A reducer's carrier is closed from the motor side by this plate. Heights are from the reducer's rear face, which nothing on the plate may pass.

- It seats at height 23 on three posts at 60, 180 and 300 degrees. Each has two M10 threads, 51 mm from the axis at ±17 degrees, and a hole for an 8 mm taper pin, 39 mm out (41 mm at 180 degrees).
- A main bearing of 140 mm bore lies between heights 8 and 24. A graded ring of 1.65 to 1.95 mm behind it sets its preload.
- Three crank bearings with 40 mm cups sit 42 mm out at 0, 120 and 240 degrees, backs at height 9.75. The cups go in from the rear after closing, with 1 to 1.8 mm of shim, and push outward with 5.9 kN.
- A 35 mm shaft passes through the centre.
- It passes 1,960 N m to the posts at worst, and the bearing brings 22 kN.

Quantity: 8,000 a year.

Everything has to be reached from behind: screws, taper pins and crank cups. So the crank bores run right through, and a retaining ring groove in each, with its outer flank at height 6.5, takes the cup's push through the shim.

The plate is 23 mm thick. Three pockets, 11 mm deep, sink the M10 heads 1 mm below the rear face and leave 12 mm of steel under them. The pockets also give room to drive and draw the taper pins.

The rim steps out from the 140 mm seat to 150 mm. This shoulder stands at height 6.2, which leaves 1.8 mm for a middle grade of preload ring. The centre hole is 38 mm, 1.5 mm clear of the shaft all round.

It is forged from 42CrMo4, quenched and tempered, then turned and milled, so that no finished face or ring groove is warped by the quench. The bearing seats are ground only after the plate is pinned to its carrier, so that both halves run true as one.

The part in build123d (millimetres):

```python
"""Rear plate."""

import math
from build123d import *

INPUT_TEETH = 16
SPUR_TEETH = 32
CRANKS = 3
ECCENTRICITY = 1.5
EDGE = 0.5  # chamfer on machined edges
LEAD_IN = 1  # chamfer on pilots and bearing seats
BEARING_PRESS = 0.02  # m5 on the carrier and n6 on the cranks, in the bearings' inner rings
CUP_PRESS = 0.02  # P6 in the carrier: never loose, and light enough to press a cup on to its preload
MODULE = 1.75
CRANK_R = MODULE * (INPUT_TEETH + SPUR_TEETH) / 2
PIN_ZONE_Z = (24, 46)
WINDOW_GAP = ECCENTRICITY + 0.5  # by which a screw head pocket is larger all round than a post
MAIN_BORE = 140
MAIN_W = 16
MAIN_SEAT_D = MAIN_BORE + BEARING_PRESS
SPACER_T = 1.8
WASHER_T = 1
POST_Z = (PIN_ZONE_Z[0] - WASHER_T, PIN_ZONE_Z[1] + WASHER_T)
CENTRE_D = 38
POST_ANGLE = 180 / CRANKS
POST_CORNER_R = 10
SCREW_R, SCREW_ANGLE = 51, 17  # two screws in each post
SCREW_HOLE_D = 11
DOWEL_R, DOWEL_ODD = 39, 2  # one dowel stands further out, so that the halves go together one way only
DOWEL_D = 8
DOWEL_TAPER = 1 / 50
DOWEL_PRESS = 0.01  # driven half a millimetre past hand tight
DOWEL_TIP_Z = POST_Z[0] + 12
PLATE_D = 150
PLATE_SHOULDER_Z = PIN_ZONE_Z[0] - MAIN_W - SPACER_T
HEAD_POCKET_DEPTH = 11
TAPER_OD = 40
TAPER_T = 13.25
CUP_SEAT_D = TAPER_OD - CUP_PRESS
CUP_Z = (POST_Z[0] - TAPER_T, POST_Z[1] + TAPER_T)
RING_T, RING_GROOVE_D, RING_GROOVE_W = 1.75, 42.5, 1.85
SHIM_T = 1.5
RING_SEAT_Z = (CUP_Z[0] - SHIM_T - RING_T, CUP_Z[1] + RING_T)  # the grooves' outer flanks, which take the preload
UP = (Align.CENTER, Align.CENTER, Align.MIN)


def polar(radius, angle):
    return radius * math.cos(math.radians(angle)), radius * math.sin(math.radians(angle))


def around(radius, count, phase=0):
    return [polar(radius, phase + 360 * k / count) for k in range(count)]


def by_posts(radius, angles):
    return [polar(radius, post + angle) for post in POST_ANGLES for angle in angles]


POST_ANGLES = [POST_ANGLE + 360 * k / CRANKS for k in range(CRANKS)]
CRANK_XY = around(CRANK_R, CRANKS)
SCREW_XY = by_posts(SCREW_R, (-SCREW_ANGLE, SCREW_ANGLE))
DOWEL_XY = [polar(DOWEL_R + DOWEL_ODD * (post == 180), post) for post in POST_ANGLES]


def section(*corners):
    """Half section for a revolve, from corners (diameter, z) or (diameter, z, chamfer)."""
    points = [Vector(corner[0] / 2, corner[1]) for corner in corners]
    outline = []
    for k, (corner, point) in enumerate(zip(corners, points)):
        beside = (points[k - 1], points[(k + 1) % len(points)])
        outline += [point + (other - point).normalized() * corner[2] for other in beside] if len(corner) > 2 else [point]
    with BuildSketch(Plane.XZ) as sketch:
        with BuildLine():
            Polyline(*outline, close=True)
        make_face()
    return sketch.sketch


def through_hole(d, length, top=EDGE, bottom=EDGE, end_d=None):
    """A hole from z = 0 down through length, with chamfered mouths; end_d tapers it."""
    end_d = end_d or d
    mouth = [(d + 2 * top, 0), (d, -top)] if top else [(d, 0)]
    foot = [(end_d, bottom - length), (end_d + 2 * bottom, -length)] if bottom else [(end_d, -length)]
    with BuildPart() as hole:
        revolve(section((0, 0), *mouth, *foot, (0, -length)), Axis.Z)
    return hole.part


def dowel_bore(z):
    """Diameter of the taper hole that runs through the rear plate into a post."""
    return DOWEL_D - DOWEL_PRESS + (DOWEL_TIP_Z - z) * DOWEL_TAPER


def at_height(places, z):
    return [(x, y, z) for x, y in places]


def post_corners(angle, grow=0):
    """The outline of a post, or of the larger pocket behind it: the six points, anticlockwise, at which its lines and arcs meet."""
    r = POST_CORNER_R + grow
    nose, screw = Vector(DOWEL_R, 0), Vector(polar(SCREW_R, SCREW_ANGLE))
    out = (screw - nose).normalized().rotate(Axis.Z, 90) * r
    half = [Vector(polar(SCREW_R + r, SCREW_ANGLE)), screw + out, nose + out]
    points = [*half, *(Vector(p.X, -p.Y) for p in half[::-1])]
    return [tuple(p.rotate(Axis.Z, angle))[:2] for p in points]


def post_outlines(grow=0):
    r = POST_CORNER_R + grow
    with BuildSketch() as sketch:
        for angle in POST_ANGLES:
            a, b, c, d, e, f = post_corners(angle, grow)
            with BuildLine():
                RadiusArc(a, b, -r)
                Line(b, c)
                RadiusArc(c, d, -r)
                Line(d, e)
                RadiusArc(e, f, -r)
                RadiusArc(f, a, -(SCREW_R + r))
            make_face()
    return sketch.sketch


top = POST_Z[0]
body = section((CENTRE_D, 0, LEAD_IN), (PLATE_D, 0, LEAD_IN), (PLATE_D, PLATE_SHOULDER_Z), (MAIN_SEAT_D, PLATE_SHOULDER_Z),
               (MAIN_SEAT_D, top, LEAD_IN), (CENTRE_D, top, EDGE))
pockets = post_outlines(WINDOW_GAP)
crank_bore = through_hole(CUP_SEAT_D, top)
dowel_hole = through_hole(dowel_bore(top - EDGE), top - HEAD_POCKET_DEPTH, end_d=dowel_bore(HEAD_POCKET_DEPTH + EDGE))
with BuildPart() as plate:
    revolve(body, Axis.Z)
    extrude(pockets, HEAD_POCKET_DEPTH, dir=(0, 0, 1), mode=Mode.SUBTRACT)
    with Locations(*at_height(CRANK_XY, top)):
        add(crank_bore, mode=Mode.SUBTRACT)
    with Locations(*at_height(CRANK_XY, RING_SEAT_Z[0])):
        Cylinder(RING_GROOVE_D / 2, RING_GROOVE_W, align=UP, mode=Mode.SUBTRACT)
    with Locations(*SCREW_XY):
        Cylinder(SCREW_HOLE_D / 2, top, align=UP, mode=Mode.SUBTRACT)
    with Locations(*at_height(DOWEL_XY, top)):
        add(dowel_hole, mode=Mode.SUBTRACT)

result = plate.part
```
